The rear hinge pin of a plastic side door on a balcony battery needs a bearing in the aluminium flange behind it. The hole there is 7 mm across and 4 mm deep, and on the same axis the door's end lies 3 mm in front of the flange's face, with a polycarbonate journal 4.7 mm thick and 3.2 mm long; the door needs 0.5 mm of end play. It swings 92° by hand, unlubricated, in rain, dust and frost down to −15 °C, a knock on the open door loads this journal with up to 52 N, and two doors a unit make 100,000 bearings a year.

A dry plastic journal wears on cast or coated aluminium, so the bearing is acetal, which slides without grease and takes up little water. It is small and round with a collar, an easy moulding.

The bore is 5 mm, 0.3 mm more than the journal, so dust and a slightly leaning door do not jam it. The journal reaches 2.7 mm in, and a knock presses with 52 / (4.7 × 2.7) = 4.1 MPa, little for acetal.

The body is 3 mm long and 7.08 mm across. That light press fit in the 7 mm hole only has to hold until the door is fitted; then the door's end keeps the bush from coming out. A small lead at its tip starts it in the hole. The collar, 8 mm across, stands 2.5 mm off the flange and so sets the 0.5 mm of end play. Its bore has a 0.3 mm chamfer to guide the journal in.

The part in build123d (millimetres):

```python
"""Door bush. Its fit holds it for assembly; after that the door keeps it in."""

import math
from build123d import *

SINK_Y = 224
RIBS = 29
RIB_FIRST = 10.4
RIB_PITCH = 7.45
RIB_YS = [RIB_FIRST + k * RIB_PITCH for k in range(RIBS)]
BAY_MID = RIB_YS[RIBS // 2]
DOOR_L = (RIBS - 1) * RIB_PITCH + 4
JOURNAL_BORE = 5
DOOR_PLAY = 0.5  # at each end; in the sun a door outgrows the housing by as much
BUSH_D = 7
BUSH_COLLAR = 8
BUSH_IN = 3


def outline(plane, corners, inset=0.0):
    """The face within corners (u, v, radius), moved inward by inset."""
    if sum(a[0] * b[1] - a[1] * b[0] for a, b in zip(corners, corners[1:] + corners[:1])) < 0:
        corners = corners[::-1]
    points, turns, edges = [Vector(c[0], c[1]) for c in corners], [], []
    for k, corner in enumerate(corners):
        a, b = (points[k] - points[k - 1]).normalized(), (points[(k + 1) % len(points)] - points[k]).normalized()
        half = math.atan2(a.cross(b).Z, a.dot(b)) / 2
        way, inward = math.copysign(1, half), Vector(-(a + b).Y, (a + b).X).normalized()
        tip = points[k] + inward * (inset / math.cos(half))
        r = max(corner[2] - way * inset, 0.3) if any(corner[2:]) else 0
        reach = r * abs(math.tan(half))
        turns.append((tip - a * reach, tip + inward * (way * r * (1 / math.cos(half) - 1)), tip + b * reach, r))
    for k, (start, middle, end, r) in enumerate(turns):
        if (start - turns[k - 1][2]).length > 1e-6:
            edges.append(Edge.make_line(turns[k - 1][2], start))
        if r:
            edges.append(Edge.make_three_point_arc(start, middle, end))
    return plane * Face(Wire(edges))


def turned(profile, mode=Mode.ADD):
    """Revolves (radius, z, corner radius) about z."""
    revolve(outline(Plane.XZ, profile), Axis.Z, mode=mode)


collar = SINK_Y - BAY_MID - DOOR_L / 2 - DOOR_PLAY
r, bore = BUSH_D / 2 + 0.04, JOURNAL_BORE / 2
with BuildPart() as bush:
    turned([(bore, -BUSH_IN), (r - 0.3, -BUSH_IN), (r, 0.5 - BUSH_IN), (r, 0), (BUSH_COLLAR / 2, 0), (BUSH_COLLAR / 2 - 0.1, collar), (bore + 0.3, collar), (bore, collar - 0.3)])

result = bush.part
```
